A sprung castor steadies each front corner of a driverless truck. This part joins the bought castor to the two upright pins that guide it up and down.

The castor's top plate is 100 x 84 mm and 5 mm thick, with holes for M8 at ±40 and ±30 mm from its swivel axis. It is screwed on from below with M8 x 16. The guide pins are 16 mm in diameter and stand at ±40 mm on the long axis, in line with the swivel. They must be fixed rigidly and parallel, or they jam in their bushes. Each has a 24 mm collar that rests on top. The castor normally pushes up with about 350 N, and with up to 2.45 kN on its bump stop. Its wheel trails the swivel axis by 24 mm, and can swing to any side. A wall stands 83 mm behind the swivel axis. The air may be damp. Two per truck, 2,000 a year.

Parallel pins matter most here, so they are pressed into reamed holes, and the plate is thick enough to hold them square: 12 mm. The same thickness gives the castor's screws 11 mm of thread, as M8 x 16 less the 5 mm top plate, without nuts.

Strength is easily met. The worst bending comes when the wheel trails toward one pin: with 2.45 kN acting 24 mm off the middle and the pins 80 mm apart, that pin takes 1.96 kN. At 40 mm from the middle, this makes a moment of 78 N m, which is 38 MPa in a section of 86 x 12 mm.

The outline, 116 x 86 mm, just covers the castor's top plate and leaves 10 mm of metal outside each pin hole. It stays 40 mm clear of the wall.

It is laser-cut S355, then reamed and tapped in one jig, so that pins and castor share a centre. Zinc plating protects it in damp air; threads and pin seats are masked.

The model, in build123d:

```python
"""Castor carrier."""

from functools import cache
from build123d import *

CASTOR_BOLTS = [(x, y) for x in (-40, 40) for y in (-30, 30)]
CARRIER_T = 12
CARRIER_SIZE = (116, 86)
GUIDE_X = 40
GUIDE_D = 16
SIDES = (1, -1)
CUT = Mode.SUBTRACT


def both(*points):
    """The points, and their images on the left."""
    return [(side * x, *rest) for side in SIDES for x, *rest in points]


@cache
def make_castor_carrier():
    with BuildPart() as carrier:
        with BuildSketch():
            RectangleRounded(*CARRIER_SIZE, 8)
            with Locations(*both((GUIDE_X, 0))):
                Circle(GUIDE_D / 2, mode=CUT)
            with Locations(*CASTOR_BOLTS):
                Circle(8 / 2, mode=CUT)
        extrude(amount=CARRIER_T)
    return carrier.part


result = make_castor_carrier()
```
